Background: a self-moving chessboard slides its wooden men about by a magnet in each foot. This is the pale bishop, 2,000 a year.

1. Players must know it at a glance as a Staunton bishop, taller than the 66 mm knight and shorter than the 77 mm queen.
2. The foot takes a magnet 12 mm across and 1 mm thick, centred, with its upper face 3.5 mm above the board.
3. A metal ring of 16 mm bore goes round the foot, from 0.5 to 7 mm above the board, over a felt pad 0.5 mm thick.
4. It is pulled sideways close to the board and must not tip.
5. Another man may pass with his centre 25 mm away; keep within 24 mm across.
6. It will be picked up, and now and then dropped, indoors.

At 71 mm the bishop stands about midway between knight and queen. It is turned in one piece from maple dowel, and only the cleft in the mitre is milled.

To resist tipping, the bulk sits low: the body is 20 mm across just above the ring and tapers to a 7 mm neck at 46 mm height. A 15.8 mm spigot fits the ring, and a pocket 12.1 mm across and 3 mm deep stops the magnet at the height asked for.

The head carries the recognition. Above a set of collars stands a mitre about 12 mm across with a small ball on top. One saw-like slot, 0.8 mm wide, enters it at 45 degrees. The slot is about 5 mm deep and ends just short of the axis, so more than half the head stays whole behind it if the piece is dropped.

The part in CadQuery (millimetres):

```python
"""Light bishop."""

import math
import cadquery as cq

PAD_T = 0.5
RING_TOP = 7
SPIGOT_D = 15.8
SPIGOT_LEAD = 0.4
MAGNET_HOLE = 12.1
MAGNET_DEPTH = 3
TALL = 71
FOOT_ROUNDS = [(8.8, 8, 1), (9.85, 9.4, -0.6), (-2, 13.8, 12)]
WAIST_ROUNDS = [(9.2, 23.7, -2.5), (6.5, 25.5, 0.7), (7.5, 27.6, -1.5)]
ROUNDS = WAIST_ROUNDS + [(6.5, 46, -3), (5.9, 49.7, 0.6), (4.9, 51.4, -0.7), (4.8, 53.2, 0.7), (4.6, 54.6, -0.6),
                         (-0.8, 60.4, 7), (2.3, 67.4, -0.6), (0, 68.9, 2.1)]
MITRE_SLIT, MITRE_ANGLE, MITRE_ROOT = 0.8, 45, (1, 61)


def round_circles(circles):
    """The taut path round circles (x, y, radius; + keeps it on the left, 0 is a corner), as (start, end, radius) with radius 0 for a line."""
    path = []
    for (x0, y0, r0), (x1, y1, r1) in zip(circles, circles[1:]):
        heading = math.atan2(y1 - y0, x1 - x0) - math.asin((r1 - r0) / math.hypot(x1 - x0, y1 - y0))
        nx, ny = math.sin(heading), -math.cos(heading)
        start, end = (x0 + r0 * nx, y0 + r0 * ny), (x1 + r1 * nx, y1 + r1 * ny)
        if path and math.dist(path[-1][1], start) > 1e-6:
            path.append((path[-1][1], start, r0))
        path.append((start, end, 0))
    return path


def turned_outline():
    """A chessman's outline from the ring's shoulder to the top."""
    return round_circles([(SPIGOT_D / 2, RING_TOP, 0), *FOOT_ROUNDS, *ROUNDS, (-1, TALL, 0)])[:-1]


def turned_man():
    section = cq.Workplane("XZ").moveTo(SPIGOT_D / 2, RING_TOP)
    for _, end, radius in turned_outline():
        section = section.radiusArc(end, -radius) if radius else section.lineTo(*end)
    man = (
        section.lineTo(0, PAD_T)
        .lineTo(SPIGOT_D / 2 - SPIGOT_LEAD, PAD_T)
        .lineTo(SPIGOT_D / 2, PAD_T + SPIGOT_LEAD)
        .close()
        .revolve(360, (0, 0, 0), (0, 1, 0))
    )
    magnet = cq.Workplane("XY", origin=(0, 0, PAD_T)).circle(MAGNET_HOLE / 2).extrude(MAGNET_DEPTH)
    return man.cut(magnet)


blank = turned_man()
slit = (
    cq.Workplane("XY")
    .box(MITRE_SLIT, 20, 10, centered=(True, True, False))
    .rotate((0, 0, 0), (0, 1, 0), MITRE_ANGLE)
    .translate((MITRE_ROOT[0], 0, MITRE_ROOT[1]))
)

result = blank.cut(slit)
```
